This shaft takes a reducer's torque, 420 N m at peak and 125 rpm, out through the wall of an explosion-proof hull to a track sprocket, which also pulls on it sideways with 3.7 kN. Measured outward from the robot's centre plane, the reducer's 32 mm bore runs from 100 to 226, a fixed 35 mm bore that must form a narrow flame gap from 228 to 258, two bearings of 35 × 72 × 17 from 262 and from 295, and the hub's 32 mm bore from 312 to 376, with the sprocket's plane at 345. Both 32 mm bores have keyways 10 wide for standard keys 8 high, an M10 bolt holds the hub's end cap, and 400 shafts are needed a year.

The shaft is turned from C45 bar, largest in the middle so that everything slides on from its own end.

A 44 mm collar from 279 to 295 keeps the bearings apart and takes the clamping force of the hub's end bolt. Inboard of them the shaft is 34.8, which leaves 0.1 mm a side in the 35 mm bore: a long narrow gap.

Both ends are 32 less a slip fit. Torsion there, taken on the 27 mm left under the key seat, is 16 × 420,000 / (π × 27³) = 109 MPa. The sprocket's pull bends the step beside the outer bearing, at 311, with 3,700 × 34 N mm, or 39 MPa.

The key seats are 50 long and 5 deep. At peak the key presses on the shaft with 26,250 / (5 × 40) = 131 MPa. The outer end stops at 375, 1 mm inside the hub, so the cap clamps the hub and not the shaft.

CAD program (build123d, mm):

```python
"""Drive shaft."""

from build123d import *

EDGE = 0.5  # lead-in chamfer
K6 = 0.01
SLIP = 0.04
PITCH = {3: 0.5, 4: 0.7, 5: 0.8, 6: 1, 8: 1.25, 10: 1.5, 12: 1.75, 16: 2}
B6207 = (35, 72, 17)
HULL_OUT = 245
WALL_T = 12
WALL_IN = HULL_OUT - WALL_T
HUB_END_OUT = 376
SHAFT_END_D, SHAFT_IN_OUT, DRIVE_KEY, DRIVE_KEY_DEPTH, DRIVE_KEYS_OUT = 32, 150, (10, 8, 50), 5, (185, 344)  # DIN 6885
DRIVE_BEARINGS_OUT = (262, 295)
CARRIER_END_OUT = 312
REDUCER_PILOT = (75, 5)  # the bearing carrier reaches through the wall and centres the reducer
CUT = Mode.SUBTRACT


def outline(*corners):
    """A polygon; a corner with a third number is rounded to that radius."""
    turn = sum(a[0] * b[1] - b[0] * a[1] for a, b in zip(corners, corners[1:] + corners[:1]))
    with BuildSketch() as sketch:
        Polygon(*[c[:2] for c in corners][::1 if turn > 0 else -1], align=None)
        for x, y, radius in (c for c in corners if len(c) == 3):
            fillet(sketch.vertices().sort_by_distance((x, y, 0))[0], radius)
    return sketch.sketch


def turned(start, outside, bore=(), edge=EDGE):
    """Half the section of a round piece along z. A step is (diameter, where it ends); a cone has two diameters.
    Square corners that face an end of the piece get the lead-in chamfer."""
    def flank(steps, sign):
        points, z = [], start
        for d, end in steps:
            first, last = d if isinstance(d, tuple) else (d, d)
            points += [p for p in ((first / 2, z), (last / 2, end)) if p not in points[-1:]]
            z = end
        path = []
        for k, (r, z) in enumerate(points):
            corner = [(r, z)]
            for way, before in ((1, points[:k]), (-1, points[:k:-1])):
                free = all(sign * (r - p[0]) > 1.5 * edge for p in before) and (not before or before[-1][1] == z)
                if edge and r and free and 0 <= k + way < len(points) and points[k + way][0] == r and abs(points[k + way][1] - z) > 2 * edge:
                    corner = [(r - sign * edge, z), (r, z + way * edge)][::way]
            path += corner
        return path
    inner = flank(bore or [(0, outside[-1][1])], -1)
    return Plane.XZ * outline(*flank(outside, 1), *inner[::-1])


def tapped(places, d, depth):
    """Blind threads, with the core hole two pitches deeper and the drill's point."""
    core, floor = round(d - PITCH[d], 1) / 2, depth + 2 * PITCH[d]
    section = outline((0, 0), (d / 2, 0), (d / 2, -depth), (core, -depth), (core, -floor), (0, -floor - 0.6 * core))
    with BuildPart() as hole:
        revolve(Plane.XZ * section, Axis.Z)
    with Locations(*places):
        add(hole.part, mode=CUT)


def key_seat(key, floor, z):
    with BuildSketch(Plane.YZ.offset(floor)) as slot:
        with Locations((0, z)):
            SlotOverall(key[2], key[0], rotation=90)
    extrude(slot.sketch, key[1], mode=CUT)


(bore, _, width), (inner, outer) = B6207, DRIVE_BEARINGS_OUT
with BuildPart() as shaft:
    revolve(turned(SHAFT_IN_OUT, [(SHAFT_END_D - SLIP, WALL_IN - REDUCER_PILOT[1] - 1), (bore - 0.2, inner), (bore + K6, inner + width), (44, outer),
                                  (bore + K6, CARRIER_END_OUT - 1), (SHAFT_END_D - SLIP, HUB_END_OUT - 1)]), Axis.Z)
    for z in DRIVE_KEYS_OUT:
        key_seat(DRIVE_KEY, SHAFT_END_D / 2 - DRIVE_KEY_DEPTH, z)
    tapped([(0, 0, HUB_END_OUT - 1)], 10, 20)

result = shaft.part
```
